Hold the sensor that reads the magnetic tape on the floor under a driverless tractor. 300 a year.

The sensor is a box 30 mm long, 165 mm wide and 25 mm high, 250 g, which senses downwards. Its underside belongs 31 mm above the floor, with its middle 48 mm ahead of a vertical steel face on the drive frame. Two M4 screws pass right through it, 45 mm to each side of the centreline. The steel face has two M5 threads, 35 mm to each side and 54 mm above the floor.

The frame turns with the wheels about a vertical axis 160 mm behind that face; keep within 240 mm of the axis. Stay at least 20 mm above the floor. Nothing may weaken or bend the tape's field, and the height must not drift with vibration.

The sensor needs a shelf beneath it, so whatever carries it lies between sensor and tape. That rules out steel. Aluminium is not magnetic and lets the tape's steady field through. I use 3 mm 5052, which folds without cracking, and leave it bare.

It is a single L, laser-cut and bent once with a 4 mm inside radius. The upright leg is 36 mm high and bolts to the steel face through 5.5 mm holes. The shelf reaches 63 mm forwards, flush with the sensor's front, and its top is at 31 mm. Its 4.5 mm holes take the M4 screws, whose heads end about 26 mm above the floor. These heads lie between sensor and tape too, and plain steel would bend the field there, so the M4 screws and their nuts must be of A4 stainless steel, which is all but non-magnetic.

The bracket is 116 mm wide. That covers both pairs of screws and makes the bend stiff for a 250 g load, while the sensor's ends overhang by 24.5 mm. Its front corners turn at a radius of 230 mm.

The model, in CadQuery:

```python
"""Tape bracket. Aluminium, so that the tape's field passes through it.

x runs forward from the axis about which the frame turns, so the steel face is at x = 160; z runs up from the floor.
"""

import cadquery as cq

CLEAR_HOLE = {3: 3.4, 4: 4.5, 5: 5.5, 6: 6.6, 8: 9, 10: 11}
BRACKET_T = 3
SHIELD_X = 160
TAPE_X, TAPE_Z = 208, 31
TAPE_BRACKET_SCREWS = [(y, 54) for y in (-35, 35)]
TAPE_SENSOR_SCREWS = [(TAPE_X, y) for y in (-45, 45)]


def discs(plane, points, diameter, depth):
    """Cylinders, to cut holes with."""
    return plane.pushPoints(points).circle(diameter / 2).extrude(depth)


section = [
    (SHIELD_X, 64),
    (SHIELD_X, TAPE_Z - BRACKET_T),
    (TAPE_X + 15, TAPE_Z - BRACKET_T),
    (TAPE_X + 15, TAPE_Z),
    (SHIELD_X + BRACKET_T, TAPE_Z),
    (SHIELD_X + BRACKET_T, 64),
]

bracket = (
    cq.Workplane("XZ")
    .polyline(section)
    .close()
    .extrude(58, both=True)
    .edges(cq.selectors.NearestToPointSelector((SHIELD_X, 0, TAPE_Z - BRACKET_T)))
    .fillet(4 + BRACKET_T)
    .edges(cq.selectors.NearestToPointSelector((SHIELD_X + BRACKET_T, 0, TAPE_Z)))
    .fillet(4)
    .cut(discs(cq.Workplane("YZ").workplane(offset=SHIELD_X), TAPE_BRACKET_SCREWS, CLEAR_HOLE[5], BRACKET_T))
    .cut(discs(cq.Workplane("XY").workplane(offset=TAPE_Z), TAPE_SENSOR_SCREWS, CLEAR_HOLE[4], -BRACKET_T))
)

result = bracket
```
